A 5.6 t boat is lifted by four lugs, and each after lug passes through the sloping top of a hollow side wing and needs an upright plate inside that takes its pull down to the deck. Measured from the centre line at deck level, the wing's inner wall stands at 754 mm and its outer side at 1,116 mm, leaning in by 8.5 degrees; the top plate's underside is 747 mm above the deck, and a 60 × 5 mm stiffener runs along the outer side 350 mm up. The lug's tail, 100 mm wide and centred 940 mm out, reaches about 148 mm below the top plate and lies flat against this plate; if only two lugs carry, each pulls 27 kN, and eight plates are needed a year.

The plate fills the wing's whole section, so it can be welded to the deck, both walls and the top. The lug's tail laps its upper part over 100 × 148 mm, which gives long welds loaded in shear.

A 140 mm lightening hole sits 175 mm above the deck. At that height the plate is 336 mm wide, so 196 mm remain. In 5 mm plate, 27,300 / (196 × 5) = 28 N/mm² on average, under half of the 65 N/mm² at which welded 5052 yields. At the stiffener's notch about 249 mm remain, but their middle lies 61 mm inboard of the lug's pull, against 20 mm at the hole. If the plate bore it all alone, its edge there would see 27,300 / (249 × 5) × (1 + 6 × 61 / 249) = 54 N/mm², so the notch is the weakest place. The walls welded to the plate share the pull: with a 100 mm strip of each 4 mm wall counted in, the stress is about 22 N/mm².

The notch is open to the outer side, so the stiffener can be slid in from there. It has 1.5 mm of room for the stock's thickness, and the weld fills it. The outline is all straight edges, so it is one flat laser cutting, turned round for the other side.

CAD program (CadQuery, mm):

```python
"""Aft lug web, as it stands to starboard.

x runs outboard from the centre line, y up from the underside of the boat's skeg, and z aft through the plate. The deck lies at y = 1585.
"""

import math
import cadquery as cq

SHEER_Z, SHEER_ANGLE = 1725, 1.2  # top of the deck at the nose, and its fall aft
SHOULDER_X, RUN_ANGLE = 4000, 4  # the rolled bow ends here, and the sides run on straight
HOUSE_HALF, TUMBLEHOME = 928, 8.5
HOUSE_T = 4
FRAME_T = 5
GAP = 0.1  # fit-up of the welded seams
SLOT_ROOM = 1.5
FOREDECK_ANGLE = 8.4
ROOF_X, ROOF_Z, ROOF_END_X = 3424, 2664, 4930
WING_KNUCKLE = (7215, 2250)
BAY_HALF = 750
LIGHTENING_D = 140
STRINGER_W = 60
HOUSE_STRINGER = 350
AFT_LUG_AT = (6711, 940)
LUG_T = 20


def tan(angle):
    return math.tan(math.radians(angle))


def cos(angle):
    return math.cos(math.radians(angle))


def sheer(x):
    return SHEER_Z - x * tan(SHEER_ANGLE)


def roof(x):
    return ROOF_Z - (x - ROOF_X) * tan(SHEER_ANGLE)


def house_top(x):
    """The top of the house between the end of the roof and the wing knuckle."""
    (x0, z0), (x1, z1) = (ROOF_END_X, roof(ROOF_END_X)), WING_KNUCKLE
    return z0 + (z1 - z0) * (x - x0) / (x1 - x0)


# square to the straight run of the house side, pointing inboard
INWARD = cq.Vector(0, tan(TUMBLEHOME), 1).cross(cq.Vector(1, -tan(RUN_ANGLE), -tan(SHEER_ANGLE))).normalized()


def half_breadth(x, z, inset=GAP):
    """Half the breadth of the house at that depth inside its side, aft of the shoulder."""
    along = INWARD.x * (x - SHOULDER_X) + INWARD.z * (z - sheer(SHOULDER_X))
    return HOUSE_HALF + (along - inset) / INWARD.y


x = AFT_LUG_AT[0] - LUG_T / 2 - FRAME_T

wall = BAY_HALF + HOUSE_T + GAP
foot = sheer(x) + GAP
head = house_top(x + FRAME_T) - HOUSE_T / cos(FOREDECK_ANGLE) - GAP

# stringer notch
low, high = (sheer(at) + HOUSE_STRINGER / cos(SHEER_ANGLE) for at in (x + FRAME_T, x))
inner = half_breadth(x, high) - STRINGER_W - 1
notch_foot, notch_head = low - GAP, high + FRAME_T + SLOT_ROOM

result = (
    cq.Workplane("XY")
    .polyline([
        (wall, foot),
        (half_breadth(x, foot), foot),
        (half_breadth(x, notch_foot), notch_foot),
        (inner, notch_foot),
        (inner, notch_head),
        (half_breadth(x, notch_head), notch_head),
        (half_breadth(x, head), head),
        (wall, head),
    ])
    .close()
    .moveTo((wall + half_breadth(x, foot)) / 2 - 10, foot + HOUSE_STRINGER / 2)
    .circle(LIGHTENING_D / 2)
    .extrude(FRAME_T)
)
```
